- Joins two live contact blades to a relay's armature and insulates them from it (240 V); also works the indicator.
- Datum: hinge line on the centreline, armature closed.
- Armature: front face 2 mm in front; two 2.1 mm holes through its 2 mm plate, 7.9 each side, 9.9 below. Lower corners cut at 45°, ending 21.7 below. Top edge: valleys from 2.3 to 5.4 each side, their floor 0.6 above the hinge; outside them shoulders 2.5 high, out to 10.4 each side.
- Blades: bronze, 3.6 x 0.3, 4 mm in front, 10.3 each side, with a 1 mm hole 9.25 below the hinge. Free to flex from 13.7 below; contacts at 25.7 press with up to 0.5 N. Solder tags lean forwards from 5.9 below.
- Leads, 1.9 mm thick, run from the tags rearwards over the hinge and must not tug on the solder.
- Frame's prongs: 2 mm forwards, 9.2 to 11.2 each side.
- Indicator bar: 1.4 mm, 5.5 in front, 11.7 below.
- 500,000 a year.

Any play between blade and armature would eat into the contact travel, so I mould the carrier round the blades, in glass-filled PBT, V-0. Each is held over 8.9 mm of its length, and plastic fills its 1 mm hole as a key.

A 1 mm web covers the armature's front and widens behind the leaves. Shallow grooves give each leaf 1 mm to flex. Rims wrap the armature's cut corners, cheeks stand beside it, and a wall rises behind each solder tag, so a spark has to go round plastic to reach iron. Slides form the spaces behind tags and leaves.

Two 2 mm studs go through the armature and are heat staked to 3.2 mm heads. Above the hinge, horns reach over the leads, with a bead under each. The gap between horn and web is 1.7 mm high and squeezes the 1.9 mm lead by 0.2 mm, so that the horn takes a pull before the solder joint does. A bead alone wouldn't do: behind it, in a gap of 2.4 mm, the lead would lie loose by 0.5 mm and a pull would reach the solder. The bead narrows the mouth to 1.5 mm, to keep the lead from slipping out.

A fork in the middle, with a 1.6 mm slot, takes the 1.4 mm indicator bar.

The part in CadQuery (millimetres):

```python
"""Blade carrier."""

from math import cos, radians, sin, tan
import cadquery as cq

DRAFT = 0.6
PRONG_L = 2
HINGE_Y = 11.2  # half width of the armature and over the frame's prongs
ARMATURE_T, WEB_X, WEB_Y, CARRIER_Y, CHEEK_Y, CARRIER_LOW = 2, -3, 7.2, 13.5, 12.4, -22
RIM_Y, RIM_T, RIM_X = 5.7, 1, 0.8  # rims screen the armature's cut corners, and end 0.8 behind its rear face
VALLEY_Y = (2.3, 5.4)
VALLEY_Z = 0.6
HOLDER_X, HOLDER_Y, HOLDER_Z, CHEEK_X = -8.2, 13.2, (-13.7, -4.8), (-3.4, 1.8)
HORN_X, HORN_Y, HORN_Z, POST_Z = 0.3, 8.2, (4.4, 5.8), (-1.2, 2.7)  # the gap under a horn is 0.2 less than the lead
STUD_D, STUD_HEAD_D, STUD_HEAD_H, STUDS = 2, 3.2, 0.7, [(7.9, -9.9), (-7.9, -9.9)]
BLADE_X, BLADE_T, BLADE_W, POLE_Y, CONTACT_DOWN = -4, 0.3, 3.6, 10.3, 25.7
LEAF_ROOM = 1  # behind a leaf, to the floor of a drafted groove in the web
TAG_Z, TAG_LEAN, TAG_L, TAG_EYE = -5.9, 25, 4.9, 3.3  # the solder tag leans away from the magnet
KINK_Z = -15
KINK = 2
KINK_R = 2
SHANK_D = 2
DRIVE_X = -5.5
DRIVE_Z = -11.7
DRIVE_SLOT = 1.6
DRIVE_W = 2.6
LEAD_D = 1.9  # flexible lead, 1 mm2, soldered at both ends


def both(half):
    """Corners on the +u side, then their mirror images."""
    return half + [(-u, *rest) for u, *rest in half[::-1]]


def band(line, width, radius):
    """Corners of a strip or wall along a middle line, with that inside radius at each bend."""
    points, left, right = [cq.Vector(*p) for p in line], [], []
    ways = [(b - a).normalized() for a, b in zip(points, points[1:])]
    for point, a, b in zip(points, ways[:1] + ways, ways + ways[-1:]):
        out, turn = cq.Vector(0, 0, 1).cross(a + b) * (width / 2 / (1 + a.dot(b))), a.cross(b).z
        for edge, s in ((left, 1), (right, -1)):
            corner = point + out * s
            edge.append((corner.x, corner.y, 0 if a == b else radius + width * (s * turn < 0)))
    return right + left[::-1]


def prism(corners, w, plane="YZ", draft=0):
    """Extrudes corners (u, v) or (u, v, radius) from w[0] to w[1] along the plane's normal; with draft it narrows toward w[1]."""
    profile = cq.Sketch().polygon([c[:2] for c in corners + corners[:1]])
    for u, v, radius in (c for c in corners if c[2:] and c[2]):
        profile = profile.vertices(cq.selectors.NearestToPointSelector((u, v, 0))).fillet(radius).reset()
    return cq.Workplane(plane).workplane(offset=w[0]).placeSketch(profile).extrude(w[1] - w[0], taper=draft)


def block(y, z, x, draft=0):
    """A rib, pad or pocket from x[0] to x[1]; with draft it narrows toward x[1]."""
    return (
        cq.Workplane("YZ", origin=(x[0], sum(y) / 2, sum(z) / 2))
        .rect(y[1] - y[0], z[1] - z[0])
        .extrude(x[1] - x[0], taper=draft)
    )


def make_blade():
    strip, low = (-2, 2), -30
    tag = cq.Workplane("YZ", origin=(0, 0, TAG_Z)).transformed(rotate=(-TAG_LEAN, 0, 0))
    tip = cq.Workplane("YZ", origin=(0, 0, KINK_Z)).transformed(rotate=(KINK, 0, 0))
    root = (-sin(radians(TAG_LEAN)), TAG_Z + cos(radians(TAG_LEAN)))
    flat = both([(2.4, -CONTACT_DOWN - 2.4, 2), (2.4, -CONTACT_DOWN + 1.7, 1), (BLADE_W / 2, -CONTACT_DOWN + 2.9, 1), (BLADE_W / 2, 0)])
    bent = band([root, (0, TAG_Z), (0, KINK_Z), ((low - KINK_Z) * tan(radians(KINK)), low)], BLADE_T, KINK_R)
    return (
        prism(flat, strip)
        .intersect(prism(bent, (-3, 3), "XZ"))
        .union(prism(both([(BLADE_W / 2, 0.9), (BLADE_W / 2, TAG_L, 1)]), (-BLADE_T / 2, BLADE_T / 2), tag.plane))
        .cut(tag.moveTo(0, TAG_EYE).circle(1.5 / 2).extrude(2, both=True))  # solder eye
        .cut(cq.Workplane("YZ").moveTo(0, sum(HOLDER_Z) / 2).circle(1 / 2).extrude(2, both=True))  # key for the plastic
        .cut(tip.moveTo(0, -CONTACT_DOWN - KINK_Z).circle((SHANK_D + 0.1) / 2).extrude(2, both=True))
    )


staked = True

web, shelf, blade = (WEB_X, -ARMATURE_T), DRIVE_Z - 1.2, make_blade()
y0, y1 = VALLEY_Y[0] + 0.4, VALLEY_Y[1] - 0.3
horn = [(y0, VALLEY_Z + 0.2), (y1, VALLEY_Z + 0.2), (y1, POST_Z[1]), (HORN_Y, POST_Z[1]), (HORN_Y, HORN_Z[0], 0.5), (CARRIER_Y, HORN_Z[0], 0.4),
        (CARRIER_Y, HORN_Z[1], 0.6), (y1, HORN_Z[1], 0.6), (y1, POST_Z[1] + 1.3), (y0, POST_Z[1] + 1.3, 0.5)]
edge, groove = CHEEK_Y + 0.3, BLADE_X + BLADE_T / 2 + LEAF_ROOM
corner = CARRIER_LOW + edge - RIM_Y - RIM_T
rim = [(RIM_Y + RIM_T, CARRIER_LOW), (edge, corner), (edge, corner + 1.5 * RIM_T), (RIM_Y, CARRIER_LOW + RIM_T / 2), (RIM_Y, CARRIER_LOW)]
apron = [(0, CARRIER_LOW), *rim[:2], (edge, HOLDER_Z[0]), (WEB_Y, HOLDER_Z[0]), (WEB_Y, VALLEY_Z + 0.2), (0, VALLEY_Z + 0.2)]

# one half of the carrier, on the +y side
holder, cheek = (WEB_Y, HOLDER_Y), (CHEEK_Y, CARRIER_Y)
carrier = (
    prism(apron, web)  # the web widens behind the leaves, and screens them from the armature
    .union(block(holder, HOLDER_Z, (BLADE_X, -ARMATURE_T)))
    .union(block(holder, HOLDER_Z, (BLADE_X, HOLDER_X), DRAFT))
    .cut(
        block((WEB_Y + 1.3, HOLDER_Y - 1.3), (HOLDER_Z[0] + 1.3, HOLDER_Z[1] - 1.3), (HOLDER_X, BLADE_X - 1.2))
        .edges("|X")
        .fillet(0.6)
    )
    # cheek that screens the magnet
    .union(block(cheek, (CARRIER_LOW, POST_Z[1]), (WEB_X, CHEEK_X[0])))
    .union(block(cheek, (CARRIER_LOW, POST_Z[1]), (WEB_X, CHEEK_X[1]), DRAFT))
)

# a wall between the solder tag and the magnet, and a rim between the leaf and the armature
wall = [(CHEEK_X[0], HOLDER_Z[1]), (-PRONG_L - 0.3, HOLDER_Z[1]), (-PRONG_L - 0.3, VALLEY_Z + 0.6), (CHEEK_X[0] + 0.15, VALLEY_Z + 0.6)]
leaf_room = [(WEB_X, HOLDER_Z[0]), (WEB_X, CARRIER_LOW), (groove + (HOLDER_Z[0] - CARRIER_LOW) * tan(radians(DRAFT)), CARRIER_LOW), (groove, HOLDER_Z[0])]
carrier = (
    carrier.union(prism(wall, (0.5 - WEB_Y, -edge), "XZ"))
    .union(prism(rim, (-ARMATURE_T, RIM_X), draft=DRAFT))
    .cut(prism(leaf_room, (BLADE_W / 2 - POLE_Y, -BLADE_W / 2 - POLE_Y), "XZ"))
)

# bead that narrows the mouth of the gap under the horn, where the flexible lead is squeezed
bead = (
    cq.Workplane("YZ", origin=(WEB_X, 0, 0))
    .moveTo(CARRIER_Y - 0.9, POST_Z[1] + LEAD_D + 0.2)
    .circle(1.2 / 2)
    .extrude(HORN_X - WEB_X)
)
carrier = (
    carrier.union(block((y0, CARRIER_Y - 0.5), (VALLEY_Z, POST_Z[1]), web))
    .union(block((HINGE_Y + 0.3, CARRIER_Y - 0.5), POST_Z, (WEB_X, HORN_X), DRAFT))
    .union(prism(horn, (WEB_X, HORN_X)))
    .union(bead)
    .cut(blade.translate((BLADE_X, POLE_Y, 0)))
    .mirror("XZ", union=True)
)

# fork that drives the indicator
tip, fork = DRIVE_X - DRIVE_SLOT / 2, (shelf - 0.5, DRIVE_Z + 1.3)
carrier = (
    carrier.union(block((-DRIVE_W, DRIVE_W), (shelf - 1.2, shelf), (WEB_X, tip - 1.1), DRAFT))
    .union(block((0.1 - DRIVE_W, DRIVE_W - 0.1), fork, (WEB_X, DRIVE_X + DRIVE_SLOT / 2)))
    .union(block((-DRIVE_W / 2, DRIVE_W / 2), fork, (tip, tip - 1.1)))
    .cut(block((-DRIVE_W / 2, DRIVE_W / 2), (shelf - 0.1, fork[1]), (0, tip)))
)

stud_end = 0 if staked else STUD_HEAD_H * (STUD_HEAD_D / STUD_D) ** 2
carrier = carrier.union(
    cq.Workplane("YZ", origin=(-ARMATURE_T, 0, 0)).pushPoints(STUDS).circle(STUD_D / 2).extrude(stud_end + ARMATURE_T)
)
if staked:
    carrier = carrier.union(cq.Workplane("YZ").pushPoints(STUDS).circle(STUD_HEAD_D / 2).extrude(STUD_HEAD_H))

result = carrier
```
